- The pivot on which a 150 mm wafer holder turns 7.5° either way.
- Datum: top of a bronze bush's flange, 28 mm across; z up.
- The bush has a 16 mm bore down to z -16. Under it lie a 1 mm thrust washer and a wave spring, which gives 100 N at 3 mm height. The arm that turns the spindle follows, with its top at z -20. It is 6 mm thick, and two countersunk M3 x 12 screws come up through it on a 4.5 mm radius, at 45° and 225° from +x.
- Above sits the holder's hub: 70 mm across, 8.5 mm thick, bore 12 mm, underside at z 1.5. One M4 set screw from the +x side, at z 4.8, must free it for removal.
- Bolt heads on a 20 mm radius end at z -0.2.
- Load: the holder weighs about 19 N. It must stay seated when a hand presses 27 N on the wafer's edge, 75 mm from the axis.
- Indoor use, 15 to 30 °C; 60 a year.

A journal alone would let the wafer rock. It has 0.04 mm of play in a 16 mm long bush, and 0.04 / 16 x 75 = 0.19 mm at the wafer's edge. So the spindle has a 28 mm collar that the spring pulls down on the bush's flange. Seated there, it resists (100 + 19) N x 14 mm / (75 - 14) mm = 27 N at the edge.

The journal is 20 mm long: 16 for the bush, 1 for the washer, 3 for the spring. The arm is screwed hard against its end by two M3 screws, so the spring height does not depend on how tightly they are driven.

The collar is 1.5 mm thick and carries the hub 1.7 mm above the bolt heads. The 12 mm nose has a flat, 0.5 mm deep, for the set screw. Any burr stays below the round surface, and the hub still lifts off.

It is turned from stainless bar, journal first; the journal is then held in a collet for the nose, so that both run true.

CAD program (build123d, mm):

```python
"""Chuck spindle. Here z = 0 is the top of the holder's hub, 10 mm above the top of the bush's flange."""

from math import cos, radians, sin
from build123d import *

UP = (0, 0, 1)
PITCH = {2: 0.4, 2.5: 0.45, 3: 0.5, 4: 0.7, 5: 0.8, 6: 1, 8: 1.25}
RUN = 0.04  # play of a running fit, taken off the shaft


def polar(radius, angle):
    return radius * cos(radians(angle)), radius * sin(radians(angle))


def both(half):
    return -half, half


THETA_ARM_Z = (5, 11)
THETA_ARM_SCREWS = [polar(4.5, a) for a in (45, 225)]
ROTARY_Z = (22, 28)
SPINDLE_D, SPINDLE_COLLAR, SPINDLE_NOSE, CHUCK_Z = 16, 28, 12, 41
CHUCK_HUB_T = 8.5
CUT = Mode.SUBTRACT
STANDING = (Align.CENTER, Align.CENTER, Align.MIN)


def block(x, y, z, mode=Mode.ADD):
    with Locations((min(x), min(y), min(z))):
        Box(*(abs(b - a) for a, b in (x, y, z)), align=Align.MIN, mode=mode)


def turned(*corners, mode=Mode.ADD):
    """A half section of (diameter, z) corners, revolved about z; a third number rounds that corner."""
    with BuildSketch(Plane.XZ) as section:
        Polygon(*[(c[0] / 2, c[1]) for c in corners], align=None)
        for d, z, radius in (c for c in corners if len(c) == 3):
            fillet(section.vertices().sort_by_distance((d / 2, z, 0))[0], radius)
    revolve(section.sketch, Axis.Z, mode=mode)


def stepped(start, *steps, edge=0.3):
    """A shaft along z from start, in (diameter, up to z) steps, with both ends chamfered."""
    corners, z = [], start
    for d, to in steps:
        corners += [(d, z), (d, to)]
        z = to
    first, last = steps[0][0], steps[-1][0]
    turned((0, start), (first - 2 * edge, start), (first, start + edge), *corners[1:-1], (last, z - edge), (last - 2 * edge, z), (0, z))


def flat(d, span):
    """The seat of a set screw, 0.5 deep, on the +x side of a shaft."""
    block((d / 2 - 0.5, d), both(d), span, CUT)


def aim(point, way, across=None):
    """A place whose z points that way."""
    return Plane(point, x_dir=across, z_dir=way).location


def drilled(points, way, *steps):
    """Holes that enter at the points and run that way, in (diameter, depth) steps."""
    with Locations(*[aim(p, way) for p in points]):
        for d, depth in steps:
            Cylinder(d / 2, depth, align=STANDING, mode=CUT)


def tapped(points, way, d, depth, through=False):
    drilled(points, way, (d, depth), *([] if through else [(d - PITCH[d], depth + 2 * PITCH[d])]))


def at_z(z, points):
    return [(x, y, z) for x, y in points]


end, shoulder = THETA_ARM_Z[1] - CHUCK_Z, ROTARY_Z[1] + 3 - CHUCK_Z
with BuildPart() as spindle:
    stepped(end, (SPINDLE_D - RUN, shoulder), (SPINDLE_COLLAR, -CHUCK_HUB_T), (SPINDLE_NOSE - RUN, -0.5))
    flat(SPINDLE_NOSE, (1 - CHUCK_HUB_T, 0))
    tapped(at_z(end, THETA_ARM_SCREWS), UP, 3, 8)

result = spindle.part
```
